All cables of a machine's control cabinet leave through its bottom. The part closes that bottom and will be built once.

- Cabinet body: steel sheet 1.5 mm thick, back and sides in one; inside it is 497 mm wide and 198.5 mm deep from the back wall to the front plane, where lips 18 mm wide run up both sides
- The part must join the body permanently, stiffen it and be coated with it
- Fifteen cables of 4 to 7 mm, each in an M16 gland: 22 mm across outside, its nut 23 mm across corners inside
- Six leads with moulded plugs, through a split frame: cut-out 65 x 36 mm, four M4 screws 83 x 32 mm apart
- An M4 earth connection of its own
- The mains cable must keep away from the data leads

A flat sheet would give the body nothing to be welded to, so the floor is a tray with four flanges 18 mm high. Back and side flanges lie against the body's walls for spot welds; the front one is shorter and stands between the lips, flush with them. DC01 of 1.5 mm bends and welds like the body, and both are powder coated together afterwards.

The gland holes are 16.2 mm, at least 30 mm apart within a row. That leaves about 7 mm between the nuts inside. The mains cable has a hole of its own near one end, about 90 mm from the nearest lead in the split frame.

For the frame there is a 65 x 36 mm cut-out and four holes for clinch nuts, since 1.5 mm is too thin for M4 threads. A clinch stud takes the earth lead. Its thread and the sheet round it are masked for the coating, so that the lug bears on bare steel.

Laser cutting makes all these openings in one go, and a single cabinet needs no punch.

The part in FreeCAD (millimetres):

```python
"""Cabinet floor. x runs forward from the outside of the body's back wall, 1.5 behind its inner face; y runs across from the middle."""

import math

import FreeCAD as App
import Part
from FreeCAD import Vector

CLINCH_HOLE = 5.4
CLINCH_STUD_D = 4
GLAND_HOLE = 16.2  # M16 cable gland
CABINET = (200, 500, 480)
CABINET_T = 1.5
CABINET_LIP = 18
FLOOR_EARTH = (150, -110)
CABINET_GLANDS = {  # what leaves where: x and y
    "belt motor": (45, -215), "lamp 1": (75, -215), "stop": (105, -215), "socket strip": (135, -215), "lamp 2": (45, -180), "trigger": (75, -180), "belt encoder": (105, -180), "earth": (135, -180),
    "robot 1": (135, -15), "robot 2": (105, -15), "switch box": (75, -15), "screen power": (135, 22), "camera power": (105, 22), "box fan": (75, 22), "mains": (75, 175),
}
ENTRY_AT = (90, 75)
ENTRY_HOLE = (65, 36)
ENTRY_SCREWS = (83, 32)
X, Y, Z = Vector(1, 0, 0), Vector(0, 1, 0), Vector(0, 0, 1)


def grid(dx, dy):
    return [(i * dx / 2, j * dy / 2) for i in (-1, 1) for j in (-1, 1)]


def flange(start, end, out, up, height, t, r=None):
    """A square bend and its leg along an edge of a sheet's outer face: the flat ran toward out, the leg rises to height along up."""
    r, start, run = r or t, Vector(*start), Vector(*end) - Vector(*start)
    outer, c = r + t, math.sqrt(0.5)

    def at(u, v):
        return start + out * u + up * v

    leg = Part.Wire([
        Part.Arc(at(0, 0), at(outer * c, outer - outer * c), at(outer, outer)).toShape(),
        Part.LineSegment(at(outer, outer), at(outer, height)).toShape(),
        Part.LineSegment(at(outer, height), at(r, height)).toShape(),
        Part.LineSegment(at(r, height), at(r, outer)).toShape(),
        Part.Arc(at(r, outer), at(r * c, outer - r * c), at(0, t)).toShape(),
        Part.LineSegment(at(0, t), at(0, 0)).toShape(),
    ])
    return Part.Face(leg).extrude(run)


ENTRY_NUTS = [(ENTRY_AT[0] + x, ENTRY_AT[1] + y) for x, y in grid(*ENTRY_SCREWS)]


def cabinet_end(holes):
    """A tray with its outside on z = 0 and its flanges toward +z."""
    (deep, wide, _), t = CABINET, CABINET_T
    back, front, side_y, lip_y = 3 * t, deep - 2 * t, wide / 2 - 3 * t, wide / 2 - CABINET_LIP - 0.5
    tray = Part.makeBox(front - back, 2 * side_y, t, Vector(back, -side_y, 0))
    flanges = [
        flange((back, -side_y, 0), (back, side_y, 0), X * -1, Z, CABINET_LIP, t),
        flange((front, -lip_y, 0), (front, lip_y, 0), X, Z, CABINET_LIP, t),
    ]
    for side in (-1, 1):
        flanges.append(flange((back, side * side_y, 0), (front, side * side_y, 0), Y * side, Z, CABINET_LIP, t))
    tray = tray.multiFuse(flanges).removeSplitter()
    return tray.cut([Part.makeCylinder(d / 2, t, Vector(*p, 0)) for d, p in holes])


floor = cabinet_end([(CLINCH_STUD_D, FLOOR_EARTH), *[(CLINCH_HOLE, p) for p in ENTRY_NUTS], *[(GLAND_HOLE, p) for p in CABINET_GLANDS.values()]])
entry = Part.makeBox(*ENTRY_HOLE, 4 * CABINET_T, Vector(ENTRY_AT[0] - ENTRY_HOLE[0] / 2, ENTRY_AT[1] - ENTRY_HOLE[1] / 2, -2 * CABINET_T))

result = floor.cut(entry)
Part.show(result)
```
